This block closes the motor end of a suction-cleaned linear axis and houses its upright pulley shaft. Datum: the shaft's axis and the mounting face. The base, 75 mm wide and 56 high, ends 42 mm from the axis, with M4 threads at ±32.5 across, 5 and 51 up, and 3 mm pins at ±20, 3.5 up.

A 15 mm belt on edge, centred 33 up, wraps a pulley with 28 mm flanges and pulls with 274 N. It is open, with its two ends clamped in the axis's carriage, and must be replaceable with the pulley in place. The lower bearing, 8 × 19 × 6, lies 14 to 20 up. The upper one, 44.5 to 49.5 up, hangs in a flange with a 35.94 mm spigot, 12.5 long, and four M4 screws at 24.5 mm radius. A 46 × 26 mm circuit board goes in one side, M12 and M8 sockets in the end. Yearly need: 600.

With bores from above and pockets from three sides, the block is milled from solid 6061, 78 × 75 × 56 mm. The 36 mm chamber that takes the spigot and the 19 mm seat of the lower bearing are bored in one set-up, so the shaft stands true. The lower bearing carries 274 × 14/30 = 128 N. Its seat starts 0.5 mm below it, so it can float.

A window 30 × 22 mm lets both belt runs in. From the free end a hatch 37 × 22 mm opens the whole width of the chamber, and a belt can be passed round the pulley there. The chamber leaves 4 mm round the flanges.

The board lies in a pocket 15.5 mm deep, with 3.5 mm of wall left to the hatch; one of the board's screw holes runs through it. The M4 heads are sunk 35 mm from the free end, so screws of 55 mm reach the base.

The model, in FreeCAD:

```python
"""Drive block. Built about the motor's axis."""

import FreeCAD as App
import Part
from FreeCAD import Vector

PITCHES = {2.5: 0.45, 3: 0.5, 4: 0.7, 5: 0.8, 6: 1, 8: 1, 12: 1}  # M8 and M12 are the sockets' fine threads
CLEARANCE = {2.5: 2.7, 3: 3.4, 4: 4.5, 5: 5.5, 6: 6.6}
HEAD_ROOM = {3: 6, 4: 7.5}  # counterbores for ISO 4762
POINT = 0.3  # a drill's point, in diameters
PRESS = 0.02
BREAK_THROUGH = 2  # how far a cut runs on past a wall
REAM_STOCK, REAM_RUN_OUT = 0.2, 1
BEARINGS = {"683": (3, 7, 3), "686": (6, 13, 5), "698": (8, 19, 6), "6801": (12, 21, 5)}
LENGTH, WIDTH, HEIGHT = 2400, 75, 56
SIDE = WIDTH / 2
BLOCK_L, BLOCK_CHAMFER = 78, 0.8
BASE_END = LENGTH - BLOCK_L
FLOOR = 7
TIE_HOLES = [(y, z) for y in (-32.5, 32.5) for z in (5, 51)]
TIE_SINK = 35
BLOCK_DOWELS, BLOCK_DOWEL_D, BLOCK_DOWEL_L = [(y, FLOOR / 2) for y in (-20, 20)], 3, 10
BLOCK_DOWEL_SINK = BLOCK_DOWEL_L / 2 + 1
BELT_Z = 33
MOTOR_X = 2364
CHAMBER_D, CHAMBER_Z, SUMP_D, SUMP_Z = 36, 21, 16, 10
BELT_WINDOW_W = 30
BELT_WINDOW_H = 22
BELT_WINDOW_R = 6.5
BELT_WINDOW_END = -7
HATCH_W = 37
HATCH_THREAD = 5.5
HATCH_SCREWS = [(0, BELT_Z - 15.5), (0, BELT_Z + 15.5)]
LOWER_SEAT_Z = 13.5
ADAPTER_SCREW_R = 24.5
ADAPTER_THREAD = 10
ADAPTER_SCREWS = [(ADAPTER_SCREW_R, 0), (0, ADAPTER_SCREW_R), (-ADAPTER_SCREW_R, 0), (0, -ADAPTER_SCREW_R)]
BLOCK_X = (BASE_END - MOTOR_X, LENGTH - MOTOR_X)
BOX_X = (-32, 26)
BOX_Z = (12, 42)
BOX_FLOOR = 22
BOX_R = 4.2
BOX_SCREWS = [(-37, 36), (31, 28)]
BOX_THREAD = 9
BOARD_THREAD = 4.2
BOARD_X = -8
BOARD_Z = 27
BOARD_SCREW_X = 19
SOCKET_Y = 30
SOCKETS = {"Motor socket": (18.5, 12, 4, 2.9), "Sensor socket": (35, 8, 5, 1.7)}  # z, thread, pins, radius of the pins
X, Y, Z = Vector(1, 0, 0), Vector(0, 1, 0), Vector(0, 0, 1)
BOTH = (-1, 1)


def pad(xs, ys, zs):
    return Part.makeBox(*(b - a for a, b in (xs, ys, zs)), Vector(xs[0], ys[0], zs[0]))


def rounded_pad(xs, ys, zs, way, radius):
    """A pad with its edges along that way rounded."""
    box = pad(xs, ys, zs)
    return box.makeFillet(radius, [e for e in box.Edges if abs(e.tangentAt(e.FirstParameter).dot(way)) > 0.5])


def about(half, middle=0):
    return middle - half, middle + half


def holes(places, way, d, depth, counterbore=None):
    """Holes that enter at the places and run that way; counterbore is (diameter, depth)."""
    tools = []
    for at in places:
        tools.append(Part.makeCylinder(d / 2, depth, Vector(*at), way))
        if counterbore:
            tools.append(Part.makeCylinder(counterbore[0] / 2, counterbore[1], Vector(*at), way))
    return tools


def core_d(d):
    return round(d - PITCHES[d], 2)


def core_depth(d, thread):
    return round(thread + 3 * PITCHES[d], 2)


def stepped(places, way, d, depth, pilot, floor):
    """Blind holes, with the pilot drill's run-out and point under them."""
    tools = holes(places, way, pilot, floor, counterbore=(d, depth))
    for at in places:
        tools.append(Part.makeCone(pilot / 2, 0, POINT * pilot, Vector(*at) + way * floor, way))
    return tools


def tapped(places, way, d, depth):
    return stepped(places, way, d, depth, core_d(d), core_depth(d, depth))


def reamed(places, way, d, depth):
    return stepped(places, way, d, depth, round(d, 1) - REAM_STOCK, depth + REAM_RUN_OUT)


near, far = BLOCK_X
block = pad(BLOCK_X, about(SIDE), (0, HEIGHT))
# all edges but those of the near face
block = block.makeChamfer(BLOCK_CHAMFER, [e for e in block.Edges if e.CenterOfMass.x > near + 1])

cuts = holes([(0, 0, HEIGHT)], -Z, BEARINGS["698"][1], HEIGHT - LOWER_SEAT_Z, counterbore=(CHAMBER_D, HEIGHT - CHAMBER_Z))
cuts += holes([(0, 0, LOWER_SEAT_Z)], -Z, SUMP_D, LOWER_SEAT_Z - SUMP_Z)
window_z = about(BELT_WINDOW_H / 2, BELT_Z)
cuts.append(rounded_pad((near, BELT_WINDOW_END), about(BELT_WINDOW_W / 2), window_z, X, BELT_WINDOW_R))
cuts.append(rounded_pad((0, far), about(HATCH_W / 2), window_z, X, BELT_WINDOW_R))
cuts += tapped([(far, *at) for at in HATCH_SCREWS], -X, 3, HATCH_THREAD)
cuts.append(rounded_pad(BOX_X, (BOX_FLOOR, SIDE), BOX_Z, Y, BOX_R))  # room for the junction board
cuts += holes([(far, *at) for at in TIE_HOLES], -X, CLEARANCE[4], BLOCK_L, counterbore=(HEAD_ROOM[4], TIE_SINK))
cuts += reamed([(near, *at) for at in BLOCK_DOWELS], X, BLOCK_DOWEL_D + PRESS, BLOCK_DOWEL_SINK)
cuts += tapped([(*at, HEIGHT) for at in ADAPTER_SCREWS], -Z, 4, ADAPTER_THREAD)
for z, thread, *_ in SOCKETS.values():
    cuts += holes([(far, SOCKET_Y, z)], -X, thread, far - BOX_X[1] + BREAK_THROUGH)
cuts += tapped([(x, SIDE, z) for x, z in BOX_SCREWS], -Y, 3, BOX_THREAD)
cuts += tapped([(BOARD_X + s * BOARD_SCREW_X, BOX_FLOOR, BOARD_Z) for s in BOTH], -Y, 2.5, BOARD_THREAD)

for tool in cuts:
    block = block.cut(tool)

result = block
Part.show(result)
```
